- Keeps metal chips and dust out of the seam between two links of a robot arm.
- The seam is 1.7 mm wide. Both links are 108 mm across there.
- A hub of 99.98 mm passes through the seam and turns with one link.
- The links turn against each other at up to 90°/s, 180° each way.
- It must add next to no drag, and must not stand out of the seam where a sleeve could catch it.
- It goes on over the hub before the second link. Dry workshop, 1,000 a year.

At 90°/s the rubbing speed is only about 0.08 m/s, and nothing wet has to be held back. Felt is enough: it catches dust, needs no lubricant and forgives a seam that isn't quite even. A rubber lip would seal better, but would need a groove and a smooth track.

The ring is cut from 2 mm sheet. The 1.7 mm seam squeezes it by 0.3 mm, so it touches both links all round with little drag. Its bore is 100.1 mm, which drops over the hub and lets the hub keep it centred. Outside it is 107.6 mm, so its edge stays 0.2 mm inside the skin. A plain flat ring needs only a simple die.

The model, in CadQuery:

```python
"""Felt ring 25."""

import cadquery as cq

SHOULDER_R = 54
FELT_T = 2
FELT_PLAY = 0.1

skin = SHOULDER_R  # radius at the seam
hub = 100  # spigot for the next link, and the gear ring's flange

result = (
    cq.Workplane("XY")
    .circle(skin - 0.2)
    .circle((hub + FELT_PLAY) / 2)
    .extrude(FELT_T)  # as cut; the links squeeze it to the seam's width
)
```
